The operator's panel of a generator's control cabinet: it carries the instruments and keeps fingers off 400 V. Quantity 200 a year. From the cabinet's centre, x across, z up:

- Frame behind: hole 624 square, M5 threads at x ±321, z -80 and 300. The cabinet door's opening is 716 x 694.
- A second panel starts below z -112.
- Controller: case 150 x 116 at (-186, 178), four M4 screws at ±83, ±50 from there.
- Meter plate 256 x 184, welded on in front at (137, 158); three meter bodies, 68, 68 and 92 square, pass behind it.
- Two 22 mm selector switches at (-42, 198) and (-42, 110).
- Main breaker's nose 50 x 70 at (0, -15).
- Five small breakers, together 88.7 x 45, at (200, -15).
- Earth tab 6.3 mm wide, stud-welded on behind at (258, 45), for the panel's earth wire.

The breakers stay on their own plate and poke through.

A flat sheet with many openings suits the laser, so this is 2 mm DC01, powder-coated. The coat insulates the panel from its frame, so the welded tab earths it, and its blade is masked from the powder. It is 660 wide, laps the frame by 18 at each side and still passes the door's opening. It reaches from z 330 down to the joint.

At the joint the sheet has no frame behind it. There I fold a lip 16 deep inward, which stiffens the free edge. The lip is 620 wide, so it enters the frame's 624 hole.

The breakers are fixed to another plate, so their openings need play but must not admit a finger. The main breaker has 1 mm all round, the row of small ones about half a millimetre. The controller's opening is 151 x 117. One opening of 240 x 168 lets all three meters through and leaves 8 mm of lap for welding the meter plate. Selector holes are 22.5 and the panel's screw holes 5.5.

The part in build123d (millimetres):

```python
"""Fascia."""

from build123d import *

SKIN = 2
BEND_RADIUS = {0.8: 1, 1.5: 1.5, 2: 2, 3: 3, 4: 5, 5: 6, 6: 8, 8: 10, 10: 12}  # inside, by thickness
CLEAR = {4: 4.5, 5: 5.5, 6: 6.6, 8: 9, 10: 11, 12: 13.5, 16: 17.5}  # ISO 273, medium
DEVICE_HOLE = 22.5
ROOT_GAP = 0.5
GAP = 4
SEAL_FRAME_BORE = 624
FASCIA_W, FASCIA_JOINT, FASCIA_LIP, FASCIA_PITCH, FASCIA_ROWS, COVER_ROWS = 660, -112, 16, 642, (-80, 300), (-300, -145)  # both panels pass the open door
CONTROLLER_AT = (-186, 178)
CONTROLLER_CASE = (150, 116)
CONTROLLER_PITCH = (166, 100)
SELECTORS = [(-42, 198), (-42, 110)]
METER_PLATE_AT, METER_PLATE_SIZE = (137, 158), (256, 184)
BREAKER_Z = -15
BREAKER_NOSE = (50, 70)
DIN_RAILS = [(200, -15), (225, -215)]
MCB_PITCH = 17.8
MCB_COUNT = 5
X, Y, Z = Vector(1, 0, 0), Vector(0, 1, 0), Vector(0, 0, 1)
CUT = Mode.SUBTRACT


def about(size, middle=0):
    return middle - size / 2, middle + size / 2


def corners(pitch, middle=(0, 0)):
    return [(u, v) for u in about(pitch[0], middle[0]) for v in about(pitch[1], middle[1])]


def bend_zone(t):
    return BEND_RADIUS[t] + t


def across(axis, at):
    """The plane square to X, Y or Z; its coordinates are the two other axes, in the order x, y, z."""
    return Plane.YZ.offset(at) if axis.X else Plane.XZ.offset(-at) if axis.Y else Plane.XY.offset(at)


def outline(plane, points):
    """A sketch through points (u, v) or (u, v, corner radius)."""
    with BuildSketch(plane) as sketch:
        with BuildLine():
            Polyline(*[p[:2] for p in points], close=True)
        make_face()
        for u, v, radius in (p for p in points if len(p) == 3):
            fillet(sketch.vertices().sort_by_distance((u, v, 0))[0], radius)
    return sketch.sketch


def prism(axis, span, points, mode=Mode.ADD):
    extrude(outline(across(axis, min(span)), points), abs(span[1] - span[0]), dir=axis, mode=mode)


def block(xs, ys, zs, mode=Mode.ADD):
    with Locations(tuple(sum(span) / 2 for span in (xs, ys, zs))):
        Box(*(abs(b - a) for a, b in (xs, ys, zs)), mode=mode)


def pads(axis, span, size, places=((0, 0),), radius=0, mode=Mode.ADD):
    """Rectangles, extruded along an axis."""
    with BuildSketch(across(axis, min(span))) as sketch:
        with Locations(*places):
            RectangleRounded(*size, radius) if radius else Rectangle(*size)
    extrude(sketch.sketch, abs(span[1] - span[0]), dir=axis, mode=mode)


def rounds(axis, span, d, places=((0, 0),), bore=0, mode=Mode.ADD):
    """Circles or rings, extruded along an axis."""
    with BuildSketch(across(axis, min(span))) as sketch:
        with Locations(*places):
            Circle(d / 2)
            if bore:
                Circle(bore / 2, mode=CUT)
    extrude(sketch.sketch, abs(span[1] - span[0]), dir=axis, mode=mode)


def holes(axis, span, d, places=((0, 0),)):
    rounds(axis, span, d, places, mode=CUT)


def fold(axis, span, path, t, radius=None):
    """Bent sheet along an axis. The path follows one face; the metal lies to its left, or to its right if t is negative."""
    points, radius = [Vector(*p) for p in path], radius or BEND_RADIUS[abs(t)]
    normals = [Z.cross((b - a).normalized()) for a, b in zip(points, points[1:])]
    face, back = [], []
    for point, before, after in zip(points, [normals[0], *normals], [*normals, normals[-1]]):
        behind, turning = point + (before + after) * (t / (1 + before.dot(after))), before.cross(after).Z * t
        radii = [(radius + abs(t),), (radius,)] if abs(turning) > 1e-6 else [(), ()]
        face.append((point.X, point.Y, *radii[turning < 0]))
        back.append((behind.X, behind.Y, *radii[turning > 0]))
    prism(axis, span, face + back[::-1])


FASCIA_SCREWS, COVER_SCREWS = ([(x, z) for x in about(FASCIA_PITCH) for z in rows] for rows in (FASCIA_ROWS, COVER_ROWS))


def cabinet_panel(side):
    """The panel above or below the joint."""
    edge = FASCIA_JOINT + side * ROOT_GAP
    block(about(FASCIA_W), (0, SKIN), (edge + side * bend_zone(SKIN), side * FASCIA_W / 2))
    fold(X, about(SEAL_FRAME_BORE - GAP), [(0, edge + side * FASCIA_LIP), (0, edge), (FASCIA_LIP, edge)], side * SKIN)


with BuildPart() as fascia:
    cabinet_panel(1)
    pads(Y, (0, SKIN), [size - 16 for size in METER_PLATE_SIZE], [METER_PLATE_AT], 2, CUT)
    pads(Y, (0, SKIN), [size + 1 for size in CONTROLLER_CASE], [CONTROLLER_AT], mode=CUT)
    pads(Y, (0, SKIN), [size + 2 for size in BREAKER_NOSE], [(0, BREAKER_Z)], mode=CUT)
    pads(Y, (0, SKIN), (MCB_COUNT * MCB_PITCH + 1, 46), [DIN_RAILS[0]], mode=CUT)  # DIN 43880 window
    holes(Y, (0, SKIN), DEVICE_HOLE, SELECTORS)
    holes(Y, (0, SKIN), CLEAR[4], corners(CONTROLLER_PITCH, CONTROLLER_AT))
    holes(Y, (0, SKIN), CLEAR[5], FASCIA_SCREWS)

result = fascia.part
```
